Outer body of a pavement delivery robot. It carries lid and sensors and keeps rain off the electronics. Datum: middle of its underside, x forward, mm.

- Room: 480 wide between tyres, 580 long; top at z 363.
- Floor: hatch 264×216 at x −31; cable entry 20 at x −195; 8 mm screw sleeves at (131, ±133), (150, ±30), (−139, ±133), (−31, ±133), (77, ±133). Under it runs the seal against the chassis, 48 to 54 inside the body's widest outline.
- Top: cargo opening 350×296 at x −11; hinge arms need 40 mm at y ±66, up to x 205; sleeves at (189, ±30), (−200, ±33), (−200, ±82); striker slot 14×44 and 10 mm sensor (y −57) at x −200.
- Walls: eight 20 mm rangers, z 263; 16 mm cameras, z 203 at the ends, 233 at the sides; speaker (nose) and switches (tail), z 113; key lock (tail), z 314; electronics, left, z 121; a lamp panel each at nose and tail, with an 8 mm lead hole at z 171 and screws at y ±87, z 188.
- Rain, −15 to 50 °C; 50 yearly.

This is a closed box with openings at top and bottom, needed 50 times a year. Rotational moulding makes it in one piece in a cheap split mould, and HDPE takes knocks in the cold.

The shell is 526 × 412 mm and 363 mm high, with a 3.5 mm wall. Flat walls of that size would warp and drum, so they bulge on a radius of 2200 mm. The shoulder has a 36 mm radius and the foot 25 mm, which lets the powder flow and the wall stay even. The mould parts where the body is widest.

All openings are cut after moulding. Screw holes in floor and top are 8.5 mm, for sleeves that carry the clamping force past the soft plastic.

Water will get in at the hinge notches. So the floor rises 4 mm round the hatch, with a 12 mm land for a gasket, and six 8 mm drains near the walls let the water out.

CAD program (CadQuery, mm):

```python
"""Body shell, built on the brief's datum. The constants give places from the robot's own datum, on the ground under its middle axle; the body's datum lies there at x 9, z 167."""

import math
import cadquery as cq

FRAME_Z = 62
FRAME_H = 100
FRAME_TOP = FRAME_Z + FRAME_H
BULKHEAD_X = (-245, 146)
BULKHEAD_HOLE_X = 13
BODY_SCREW_Y = 133
BODY_SCREW_X, DECK_SCREW_X = 140, (-130, -22, 86)
EQUIPMENT_Z = 288
EQUIPMENT_POSTS = (120, 160)
BODY_X = 9
BODY_L, BODY_W, BODY_CORNER = 526, 412, ((120, 40), (150, 38), (420, 12))
COVER_T = 3
COVER_TOP = FRAME_TOP + COVER_T
BODY_T, BODY_TOP, BODY_SHOULDER, BODY_BARREL, BODY_FOOT = 3.5, 530, 36, 2200, 25
BODY_SPACER = 2
BODY_Z = COVER_TOP + BODY_SPACER
MOUTH_X, MOUTH, HATCH, HATCH_X = -2, (350, 296, 60), (264, 216, 20), -22
UPSTAND_H, UPSTAND_LAND = 4, 12  # the floor rises to the hatch's rim, out of the water that runs to the drains
ARM_NOTCH = (214, 66, 40, 6)  # front end, middle, width, corner
ENTRY_X = -186
ENTRY_HOLE = 20
DRAIN_D, DRAIN_INSET, DRAIN_RUN = 8, 42.5, 90
LIMITER_D = 8
TOWER_FOOT_Y = 30
TOWER_CAP_X = 198
LOCK_X = -191
STRIKER_D = 5
LOCK_DRIFT = 2.5  # each way along X: from -20 to 60 C the polyethylene top moves 2.3 against the lid's aluminium spine
STRIKER_SLOT = (STRIKER_D + 2 * LOCK_DRIFT + 4, 44)
LOCK_SCREW_Y = (33, 82)
KEY_LOCK_AT = (18, 481)
LOCK_RIVET_Y = 28
LID_SENSOR_Y = -57
LID_SENSOR_HOLE = 10
PANEL_Z = 355
LENS_Z = 338
PANEL_SCREW_Y = 88
CAMERA_D, CAMERA_Y, CAMERA_Z, SIDE_CAMERA_Z = 16, 40, 370, 400
RANGER_D, RANGER_Z = 20, 430
BUTTON_D = 16
BUTTON_Z = 280
BUTTON_Y = 38
BUTTON_WINDOW = 30
SWITCH_POSTS = (130, 26)
WALL_BUSH = (9.5, 13, 2.75)
CLEARANCE = {3: 3.4, 4: 4.5, 5: 5.5}
LIMITER_HOLE = LIMITER_D + 0.5
RIVET_HOLE = 4.1


def sin(degrees):
    return math.sin(math.radians(degrees))


def cos(degrees):
    return math.cos(math.radians(degrees))


def polar(radius, degrees):
    return cq.Vector(radius * cos(degrees), radius * sin(degrees), 0)


def corners(length, width, x=0, y=0):
    return [(x + i * length / 2, y + k * width / 2) for i in (1, -1) for k in (1, -1)]


def trace(start, heading, moves, inset=0):
    """Tangent straights and arcs, drawn inset to the left of their line."""
    at, edges = cq.Vector(*start) + polar(inset, heading + 90), []
    for size, turn in moves:
        if turn:
            side = math.copysign(1, turn)
            radius = size - side * inset
            centre = at + polar(radius, heading + 90 * side)
            middle, end = [centre + polar(radius, heading - 90 * side + turn * share) for share in (0.5, 1)]
            edges.append(cq.Edge.makeThreePointArc(at, middle, end))
        else:
            end = at + polar(size, heading)
            edges.append(cq.Edge.makeLine(at, end))
        at, heading = end, heading + turn
    return edges


def plan(form, inset=0):
    """The whole plan of a (nose, moves) half."""
    return cq.Wire.assembleEdges(trace((form[0], 0), 90, form[1] * 2, inset))


def oval(length, width, corner):
    """Half the plan of a rounded oblong with that corner."""
    reach = trace((0, 0), 90, corner)[-1].endPoint()
    end = (width / 2 - reach.y, 0)
    return length / 2, [end, *corner, (length + 2 * reach.x, 0), *corner[::-1], end]


def shaped(form, profile, wall=0):
    """The solid whose side is the profile, led round the plan. profile: (inset, z) at its foot, heading, moves.
    With wall: the room inside."""
    (inset, z), heading, moves = profile
    side = trace((form[0] - inset, z), heading, moves, wall)
    low, high = side[0].startPoint(), side[-1].endPoint()
    core = form[0] - min(low.x, high.x) + 2
    back = cq.Wire.makePolygon([high, cq.Vector(form[0] - core, high.y, 0), cq.Vector(form[0] - core, low.y, 0), low])
    section = cq.Wire.assembleEdges([*side, *back.Edges()]).rotate(cq.Vector(0, 0, 0), cq.Vector(1, 0, 0), 90)
    rim = cq.Workplane("XY").add(section).toPending().sweep(plan(form), transition="transformed")
    middle = cq.Workplane("XY").add(plan(form, core)).toPending().extrude(high.y - low.y)
    return rim.union(middle.translate((0, 0, low.y)))


BODY_FORM = oval(BODY_L, BODY_W, BODY_CORNER)
BODY_H = BODY_TOP - BODY_Z
BODY_TUCK = math.degrees(math.asin((BODY_H - BODY_SHOULDER - BODY_FOOT) / (BODY_BARREL - BODY_FOOT)))
BODY_PROFILE = ((BODY_BARREL * (1 - cos(BODY_TUCK)) + BODY_FOOT * cos(BODY_TUCK), 0), 0, [(BODY_FOOT, 90 - BODY_TUCK), (BODY_BARREL, BODY_TUCK), (BODY_SHOULDER, 90)])


def station(run):
    """The point of the body's plan that lies run along it from the nose (to the right if negative), and its outward way."""
    run = math.remainder(run, 2 * TAIL)
    left = abs(run)
    for edge in trace((BODY_FORM[0], 0), 90, BODY_FORM[1]):
        length = edge.Length()
        if left <= length + 1e-6:
            at, way = edge.positionAt(left / length), edge.tangentAt(left / length)
            side = math.copysign(1, run)
            return cq.Vector(at.x, side * at.y, 0), cq.Vector(way.y, -side * way.x, 0)
        left -= length


TAIL = sum(edge.Length() for edge in trace((BODY_FORM[0], 0), 90, BODY_FORM[1]))


def on_wall(run, z, out=0):
    """A plane on the body's outer wall, in the body's coordinates: Z points outward, X upward."""
    at, way = station(run)
    tuck = math.degrees(math.asin((BODY_TOP - BODY_SHOULDER - z) / BODY_BARREL))
    normal = way * cos(tuck) - cq.Vector(0, 0, sin(tuck))
    origin = at - way * (BODY_BARREL * (1 - cos(tuck))) + cq.Vector(0, 0, z - BODY_Z)
    return cq.Plane(origin + normal * out, way * sin(tuck) + cq.Vector(0, 0, cos(tuck)), normal)


def plate_seat(run, z, posts):
    """The middle of the wall's thickness, on the chord between a plate's upper and lower posts."""
    return on_wall(run, z, -BODY_T / 2 - posts[1] ** 2 / 8 / BODY_BARREL)


RANGER_RUNS = (0, 145, TAIL / 2, TAIL - 145, TAIL, 145 - TAIL, -TAIL / 2, -145)
END_CAMERA_RUNS = (CAMERA_Y, -CAMERA_Y, TAIL - CAMERA_Y, CAMERA_Y - TAIL)
SIDE_CAMERA_RUNS = (TAIL / 2, -TAIL / 2)
SPEAKER_RUN, KEY_LOCK_RUN, EQUIPMENT_RUN = 0, TAIL - KEY_LOCK_AT[0], TAIL / 2
PANEL_SCREW_RUNS = (PANEL_SCREW_Y, -PANEL_SCREW_Y, TAIL - PANEL_SCREW_Y, PANEL_SCREW_Y - TAIL)
LAMP_LEAD_HOLE = 8
EQUIPMENT_SEAT = plate_seat(EQUIPMENT_RUN, EQUIPMENT_Z, EQUIPMENT_POSTS)
SWITCH_SEAT = plate_seat(TAIL, BUTTON_Z, SWITCH_POSTS)
BUTTONS = {"stop": (0, 0), "switch": (-BUTTON_Y, 0), "charge": (BUTTON_Y, 0)}
WALL_POSTS = [
    cq.Plane(seat.toWorldCoords((x, y, BODY_T / 2)), seat.xDir, seat.zDir)
    for seat, (width, height) in ((EQUIPMENT_SEAT, EQUIPMENT_POSTS), (SWITCH_SEAT, SWITCH_POSTS))
    for x, y in corners(height, width)]
WALL_HOLES = [
    *[(on_wall(run, RANGER_Z), RANGER_D) for run in RANGER_RUNS],
    *[(on_wall(run, CAMERA_Z), CAMERA_D + 0.2) for run in END_CAMERA_RUNS],
    *[(on_wall(run, SIDE_CAMERA_Z), CAMERA_D + 0.2) for run in SIDE_CAMERA_RUNS],
    *[(on_wall(run, z), BUTTON_D + 0.2) for run, z in ((SPEAKER_RUN, BUTTON_Z), (KEY_LOCK_RUN, KEY_LOCK_AT[1]))],
    *[(on_wall(KEY_LOCK_RUN + y, KEY_LOCK_AT[1]), RIVET_HOLE) for y in (LOCK_RIVET_Y, -LOCK_RIVET_Y)],
    *[(on_wall(TAIL + x, BUTTON_Z), BUTTON_WINDOW) for x, _ in BUTTONS.values()],
    *[(post, WALL_BUSH[0]) for post in WALL_POSTS],
    *[(on_wall(run, LENS_Z), LAMP_LEAD_HOLE) for run in (0, TAIL)],
    *[(on_wall(run, PANEL_Z), CLEARANCE[3]) for run in PANEL_SCREW_RUNS]]
BODY_SCREWS = [(BODY_SCREW_X, side * BODY_SCREW_Y) for side in (1, -1)]
DECK_SCREWS = [(x, side * BODY_SCREW_Y) for x in DECK_SCREW_X for side in (1, -1)]
FOOT_SCREWS = [(BULKHEAD_X[1] + BULKHEAD_HOLE_X, side * TOWER_FOOT_Y) for side in (1, -1)]
FLOOR_SCREWS = BODY_SCREWS + FOOT_SCREWS + DECK_SCREWS
CAP_SCREWS = [(TOWER_CAP_X, side * TOWER_FOOT_Y) for side in (1, -1)]
LOCK_SCREWS = [(LOCK_X, side * y) for y in LOCK_SCREW_Y for side in (1, -1)]
DRAINS = [(at - way * DRAIN_INSET).toTuple()[:2] for side in (1, -1) for at, way in (station(side * run) for run in (DRAIN_RUN, TAIL / 2, TAIL - DRAIN_RUN))]  # outside the body's seal


def about_body(points):
    return [(x - BODY_X, y) for x, y in points]


def rounded(length, width, corner):
    return cq.Sketch().rect(length, width).vertices().fillet(corner).reset()


def mouth():
    """The body's top opening, with a notch for each hinge arm."""
    front, y, width, corner = ARM_NOTCH
    top = cq.Workplane("XY", origin=(0, 0, BODY_H))
    opening = top.pushPoints(about_body([(MOUTH_X, 0)])).placeSketch(rounded(*MOUTH)).extrude(-2 * BODY_T)
    notches = (
        top.pushPoints(about_body([(front - 40, y), (front - 40, -y)]))
        .placeSketch(rounded(80, width, corner))
        .extrude(-2 * BODY_T)
    )
    return opening.union(notches)


def round_hatch(out):
    """Length, width and corner of the outline that lies so far outside the hatch."""
    return HATCH[0] + 2 * out, HATCH[1] + 2 * out, HATCH[2] + out


def body_form(wall=0):
    """The body as one solid, or the room inside its wall."""
    plain = shaped(BODY_FORM, BODY_PROFILE, wall)
    foot = UPSTAND_LAND + UPSTAND_H - (BODY_T - wall) * math.tan(math.radians(45 / 2))
    upstand = (
        cq.Workplane("XY", origin=(0, 0, wall))
        .pushPoints(about_body([(HATCH_X, 0)]))
        .placeSketch(rounded(*round_hatch(foot)))
        .extrude(UPSTAND_H, taper=45)
    )
    return plain.cut(upstand)


outside, inside, opening = body_form(), body_form(BODY_T), mouth()
body = outside.cut(inside).cut(opening)

# under the lid
body = (
    body.copyWorkplane(cq.Workplane("XY", origin=(0, 0, BODY_H)))
    .pushPoints(about_body([(LOCK_X, 0)]))
    .slot2D(STRIKER_SLOT[1], STRIKER_SLOT[0], 90)
    .pushPoints(about_body(CAP_SCREWS + LOCK_SCREWS))
    .circle(LIMITER_HOLE / 2)
    .pushPoints(about_body([(LOCK_X, LID_SENSOR_Y)]))
    .circle(LID_SENSOR_HOLE / 2)
    .cutBlind(-2 * BODY_T)
)

# hatch over battery, fuse and power board; cable entry, drains and screw holes
body = (
    body.copyWorkplane(cq.Workplane("XY"))
    .pushPoints(about_body([(HATCH_X, 0)]))
    .placeSketch(rounded(*HATCH))
    .cutBlind(2 * BODY_T + UPSTAND_H)
    .pushPoints(about_body([(ENTRY_X, 0)]))
    .circle(ENTRY_HOLE / 2)
    .pushPoints(DRAINS)
    .circle(DRAIN_D / 2)
    .pushPoints(about_body(FLOOR_SCREWS))
    .circle(LIMITER_HOLE / 2)
    .cutBlind(2 * BODY_T + UPSTAND_H)
)

body = body.cut(cq.Compound.makeCompound([
    cq.Solid.makeCylinder(diameter / 2, 4 * BODY_T, seat.origin - seat.zDir * (2.5 * BODY_T), seat.zDir)
    for seat, diameter in WALL_HOLES]))

result = body
```
